A lever on the sliding jaw of a saw's vise locks the jaw by drawing this nut up under the bed. The bed's deck is 16 mm thick with a slot 22 wide, and the milled track beneath is 54 wide; the jaw's sole lies on the deck. The lever's M10 stud reaches 18 mm below the deck's top and pulls with about 5 kN. The nut must slide with the jaw when slackened and must not turn. Ahead of the stud's axis another nut ends 17 mm away, and a lead screw passes 40 mm below the deck's top. Chips and coolant reach it; 1,500 are needed a year.

I mill the nut from mild steel as a T. The tongue, 21.9 wide and 28 long with round ends, fills the slot and keeps the nut from turning while the lever is pulled.

The tongue ends 1 mm below the deck's top. If it stood higher, the jaw would clamp on the nut instead of on the bed.

The flange below is 40 × 30 × 8 mm. It reaches 9 mm under the deck on each side, so 5 kN presses with about 9 MPa. Each wing carries 2.5 kN at 4.5 mm from its root; on a section 30 wide and 8 thick that bends it to 35 MPa. The flange ends 15 mm ahead of the stud, 2 clear of the other nut, and 16 above the lead screw.

The M10 thread goes right through, so chips fall out, and 17 mm of the stud engages. The nut is blackened against rust.

The model, in build123d:

```python
"""Slot nut."""

from build123d import *

ADD = Mode.ADD
CUT = Mode.SUBTRACT
X, Y, Z = Vector(1, 0, 0), Vector(0, 1, 0), Vector(0, 0, 1)
ORIGIN = (0, 0, 0)


def at(point, way=Z, across=None):
    """The place with its origin at point, its z along way and its x along across."""
    way = Vector(way).normalized()
    guide = Vector(across) if across is not None else (Y if abs(way.X) > 0.9 else X)
    return Plane(origin=point, x_dir=guide - way * guide.dot(way), z_dir=way).location


def spot(frame, point=ORIGIN):
    return (frame * Pos(point)).position


def heading(frame, way):
    return spot(frame, way) - spot(frame)


def about(size, middle=0):
    return middle - size / 2, middle + size / 2


BED_DECK = 16
SLOT_W = 22
SLOT_NUT_L, SLOT_NUT_W, SLOT_NUT_Z = 28, 40, (-BED_DECK - 8, -1)  # the jaw's lever draws it up under the bed's deck


def outline(corners):
    """A sketch through corners (x, y), or (x, y, radius) where they are rounded."""
    with BuildSketch() as sketch:
        with BuildLine():
            Polyline(*[corner[:2] for corner in corners], close=True)
        make_face()
        for x, y, radius in (corner for corner in corners if len(corner) > 2):
            fillet(sketch.vertices().sort_by_distance((x, y, 0))[0], radius)
    return sketch.sketch


def oblong(x, y, *radius):
    return [(x[0], y[0], *radius), (x[1], y[0], *radius), (x[1], y[1], *radius), (x[0], y[1], *radius)]


def slot(start, end, width):
    start, end = Vector(start), Vector(end)
    with BuildSketch() as sketch:
        SlotCenterPoint((start + end) / 2, end, width)
    return sketch.sketch


def prism(axis, shape, span, mode=ADD, taper=0, frame=Pos()):
    """Extrudes a sketch or a list of corners over span; its two coordinates are the other axes in their order."""
    plane, way = {"X": (Plane.YZ, X), "Y": (Plane.XZ, Y), "Z": (Plane.XY, Z)}[axis]
    sketch = outline(shape) if isinstance(shape, list) else shape
    length = span[1] - span[0]
    extrude(frame * Pos(way * span[0]) * plane.location * sketch, abs(length), dir=heading(frame, way * length).normalized(), taper=taper, mode=mode)


def bosses(diameter, places, way, length, mode=ADD):
    with Locations(*[at(place, way) for place in places]):
        Cylinder(diameter / 2, length, align=(Align.CENTER, Align.CENTER, Align.MIN), mode=mode)


def disc(diameter, z, mode=ADD):
    bosses(diameter, [(0, 0, min(z))], Z, abs(z[1] - z[0]), mode)


(low, high), width = SLOT_NUT_Z, SLOT_W - 0.1
with BuildPart() as nut:
    prism("Z", oblong(about(SLOT_NUT_L + 2), about(SLOT_NUT_W), 2), (low, -BED_DECK))
    prism("Z", slot(*[(x, 0) for x in about(SLOT_NUT_L - width)], width), (-BED_DECK, high))
    disc(10, SLOT_NUT_Z, CUT)

result = nut.part
```
